- Sits between the rear ball bearing of a 21,000 rpm motor and its plastic housing. It should soak up vibration, and forgive small errors of line between this seat and the front bearing, which is held in another casting.
- Datum: the bearing's front face; distances in mm rearward.
- Bearing: 7 x 19 x 6, from 0 to 6. The inner ring, 10.8 across, must turn freely.
- Housing seat: 22 across at 0, tapering to 21.84 at its floor, 7.5 deep. Ahead of 0 it flares open. The floor is a ledge round an opening 18 across, which runs back to 12.2 and makes room for the magnet.
- Magnet on the shaft's end: 12 across, from 7 to 11. The cup is fitted over it, onto the bearing, before the motor enters the housing.
- Radial load from the gears: about 14 N.
- Warm air with carbon dust.
- 4,000 a year.

Only 1.5 mm lies between bearing and seat all round, and the load is light: 14 N on 19 x 6 mm is 0.12 MPa. A soft sleeve can carry that, so the cup is compression moulded in NBR, which gives enough to absorb vibration and a slightly crooked seat.

The bore is 18.9 mm, 0.1 mm tight on the bearing, so the outer ring does not creep round. Outside, the cup is 22 mm across, and the tapering seat squeezes it more as it goes in.

A small lip at the mouth, 17.9 mm across, snaps over the bearing's front edge. It keeps the cup on while the armature is handled and pushed home.

At the back, a 1.5 mm thick flange rests on the seat's floor and cushions the outer ring endways. Its 14 mm hole lets the cup pass over the magnet, then clears it by 1 mm, and stays well away from the inner ring.

CAD program (build123d, mm):

```python
"""Bearing cup."""

from build123d import *

B607 = (7, 19, 6)


def revolved(profile):
    """A piece that is one revolve about z of corners (radius, z) or (radius, z, fillet)."""
    with BuildPart() as piece:
        with BuildSketch(Plane.XZ) as sketch:
            Polygon(*[p[:2] for p in profile], align=None)
            for r, z, radius in (p for p in profile if len(p) > 2):
                fillet(sketch.vertices().sort_by_distance((r, z, 0))[0], radius)
        revolve(axis=Axis.Z)
    return piece.part


bore, width = B607[1] / 2 - 0.05, B607[2]

result = revolved([(bore, 0), (bore - 0.5, 0), (bore - 0.3, -1), (11, -1), (11, width + 1.5, 0.8), (7, width + 1.5), (7, width), (bore, width)])
```
